- Couples a garden hose to a stand's water inlet, and turns freely so that the hose isn't twisted.
- Datum: the front face of the inlet tube's flange; plus is toward the hose.
- Inlet tube: 20 mm across. Its flange is 24.2 mm across and 1.5 mm thick, and is formed after the nut is on.
- A bead 22.2 mm across on the tube, starting at about −3.9 mm, limits the nut's slide backward.
- A filter washer lies on the flange: 25.4 mm across, 3.2 mm thick, with three tabs reaching 27.8 mm. It must stay in when the hose comes off.
- Hose end: male 3/4-11.5 NH, 26.99 mm across.
- A hand grip is moulded round the nut, which should leave it at least 2.5 mm of wall inside 38 mm.
- Load: 5.5 bar over the washer, about 280 N.
- Wet, gritty, outdoors. 50,000 a year.

The hose thread takes wear from grit, so the nut is brass, turned from hollow bar in one chucking and nickel plated against tarnish.

A 2 mm shoulder at the back has a 20.4 mm bore. It passes over the tube but not over the 24.2 mm flange, and takes the 280 N. It lies 0.1 mm behind the flange and 0.3 mm ahead of the bead, so the nut turns freely without sliding away.

In front of the shoulder is a room 27.8 mm across for the washer. The thread starts at 3.3 mm, just past the washer's face, and its crests keep the three tabs in. It runs to 13 mm, a little over four turns, and a 0.4 mm chamfer leads the hose in.

The outside is a 31 mm cylinder, to be knurled for the grip. This leaves 1.8 mm of brass outside the thread, and 3.5 mm for the grip.

CAD program (CadQuery, mm):

```python
"""Hose nut."""

import cadquery as cq

PLAY = 0.2
RISER_D = 20
HOSE_D = 27.35
HOSE_L = 13
NUT_D = 31
NUT_BACK = 3.6
NUT_SHOULDER = 2
NUT_ROOM_D = 27.8
WASHER_T = 3.2


def turned(points):
    """A closed profile of (radius, z), revolved about z."""
    return cq.Workplane("XZ").polyline(points).close().revolve(360, (0, 0, 0), (0, 1, 0))


floor, bore, r = NUT_SHOULDER - NUT_BACK, RISER_D / 2 + PLAY, NUT_D / 2
nut = turned([(bore, -NUT_BACK), (r, -NUT_BACK), (r, HOSE_L), (HOSE_D / 2, HOSE_L), (HOSE_D / 2, WASHER_T + 0.1),
              (NUT_ROOM_D / 2, WASHER_T + 0.1), (NUT_ROOM_D / 2, floor), (bore, floor)])
nut = nut.faces(">Z").edges(cq.selectors.RadiusNthSelector(0)).chamfer(0.4)

result = nut
```
